A lute rests in a stand with its barrel-shaped tail in two cradles. Design the left cradle arm; 100 a year.

Measure from the base's top face and front edge. The arm's mid-plane is 52 mm left of the stand's centre. The tail there is a barrel of 110 mm radius. Its axis crosses the mid-plane 127.3 mm behind the front edge and 170.3 mm up, and falls 8.7° toward the stand's centre, in a plane that leans back 17°. Two felt strips, 17 mm wide and 2.8 mm thick under load, lie between tail and arm. They reach from 47° in front of straight below the axis to 13° behind it.

The base is 24 mm thick, with countersunk holes for 3.5 mm wood screws from below, 70 and 150 mm behind the front edge. A post starts 241 mm back. Keep 30 mm either side of the stand's centre free.

The arm may take the whole 22 N weight, and must stop the body sliding forward. Indoor use.

The arm is a flat profile, so I rout it from 21 mm beech board, round its edges by 2 mm and lacquer it.

The hollow's radius is 110 + 2.8 = 112.8 mm. I cut it along the tail's own sloping axis. A square-cut hollow would be out by 21 × tan 8.7° = 3.2 mm across the board, more than the felt's thickness, and the tail would sit on one edge.

In front the hollow climbs to 47° and ends in a nose of 8 mm radius, 96 mm above the base. To slide forward, the body would have to climb it. Behind, the hollow stops at 20°, just past the felt, and runs out in a rounded horn.

The foot is 171 mm long, from 24 to 195 mm behind the front edge, and takes in both screw positions. It is glued and screwed. A 45 mm screw passes the 24 mm base and enters the arm by 21 mm, so the 2.45 mm pilot holes are 22 mm deep.

The model, in CadQuery:

```python
"""Left arm. x is from its mid-plane, y from the base's front edge, and z from the table under the base's 6 mm feet:
the base's top face is at z = 30."""

from math import asin, cos, degrees, radians, sin, tan
import cadquery as cq

LEAN = 17
ON_STAND = cq.Location((0, 81, 220)) * cq.Location((0, 0, 0), (1, 0, 0), -LEAN)
HALF_LONG = 120.5
PLAN_R = 345
BARREL_R = 110
DEEP = 100
BASE_W = 180
BASE_T = 24
FOOT_T = 6
ARM_X, ARM_T, ARM_EDGE, ARM_TOE, TOE_H, NOSE_R, SCOOP = 52, 21, 2, 24, 6, 8, (43, 88)
ARM_HEEL, ARM_SCREWS = 195, (70, 150)
FELT_GIVES = 0.2
CRADLE_SWEEP = (-47, 20)
PAD_T = 3
SCREW = (3.5, 45)
PILOT = 0.7
PILOT_DEEP = SCREW[1] + 1


def drilled(d, depth):
    """A drilled hole with its point, from z = 0 down."""
    return (
        cq.Workplane("XZ")
        .polyline([(0, 0), (0, -depth - 0.3 * d), (d / 2, -depth), (d / 2, 0)])
        .close()
        .revolve(360, (0, 0, 0), (0, 1, 0))
    )


def side_view(y, z):
    """A point of the instrument's frame as (y, z) of the stand."""
    at = (ON_STAND * cq.Location((0, y, z))).toTuple()[0]
    return at[1], at[2]


DECK = FOOT_T + BASE_T
BEVEL = degrees(asin(ARM_X / PLAN_R))  # the tail's slope at the arms
CRADLE_R = BARREL_R + PAD_T - FELT_GIVES


def cradle_axis(side):
    """The axis of the tail's barrel over an arm, as x; the hollow is cut about it."""
    return (
        ON_STAND
        * cq.Location((0, DEEP / 2, PLAN_R - HALF_LONG))
        * cq.Location((0, 0, 0), (0, 1, 0), -side * BEVEL)
        * cq.Location((0, 0, BARREL_R - PLAN_R))
    )


def hollow_z(x):
    """The height of the bevelled hollow's bottom in the instrument's frame, x outward from the stand's centre on either side."""
    return PLAN_R - HALF_LONG - (PLAN_R - BARREL_R + CRADLE_R) / cos(radians(BEVEL)) + x * tan(radians(BEVEL))


CRADLE = side_view(DEEP / 2, hollow_z(ARM_X + ARM_T / 2 + 1) + CRADLE_R)  # centre of the hollow before it is bevelled


def from_below(tool, x, y):
    return tool.rotate((0, 0, 0), (1, 0, 0), 180).translate((x, y, FOOT_T))


def pilot():
    return drilled(PILOT * SCREW[0], PILOT_DEEP)


def around(centre, r, angle):
    """The point at a radius and an angle about a centre."""
    return centre[0] + r * cos(radians(angle)), centre[1] + r * sin(radians(angle))


def arm_outline():
    front, rear = CRADLE_SWEEP
    nose = around(CRADLE, CRADLE_R + NOSE_R, front - 90)
    horn = around(CRADLE, CRADLE_R + 2 * NOSE_R, rear - 90)
    hollow_rear = around(CRADLE, CRADLE_R, rear - 90)
    return (
        cq.Workplane("YZ")
        .moveTo(*hollow_rear)
        .threePointArc(
            around(CRADLE, CRADLE_R, (front + rear) / 2 - 90),
            around(CRADLE, CRADLE_R, front - 90),
        )
        .threePointArc(around(nose, NOSE_R, front + 180), around(nose, NOSE_R, front - 90))
        .spline(
            [SCOOP, (ARM_TOE, DECK + TOE_H)],
            tangents=[around((0, 0), 1, front), (0, -1)],
            includeCurrent=True,
        )
        .lineTo(ARM_TOE, DECK)
        .lineTo(ARM_HEEL, DECK)
        .lineTo(ARM_HEEL, DECK + TOE_H)
        .spline(
            [around(horn, 2 * NOSE_R, rear + 10)],
            tangents=[(0, 1), around((0, 0), 1, rear + 100)],
            includeCurrent=True,
        )
        .threePointArc(around(horn, 2 * NOSE_R, rear + 50), hollow_rear)
        .close()
    )


side = -1

part = (
    arm_outline()
    .extrude(ARM_T / 2, both=True)
    .faces("|X")
    .edges()
    .filter(lambda e: e.Center().z > DECK + 1)
    .fillet(ARM_EDGE)
)

barrel = cq.Workplane("YZ", origin=(-BASE_W / 2, 0, 0)).circle(CRADLE_R).extrude(BASE_W)
part = part.cut(barrel.val().moved(cq.Location((-side * ARM_X, 0, 0)) * cradle_axis(side)))

for y in ARM_SCREWS:
    part = part.cut(from_below(pilot(), 0, y))

result = part
```
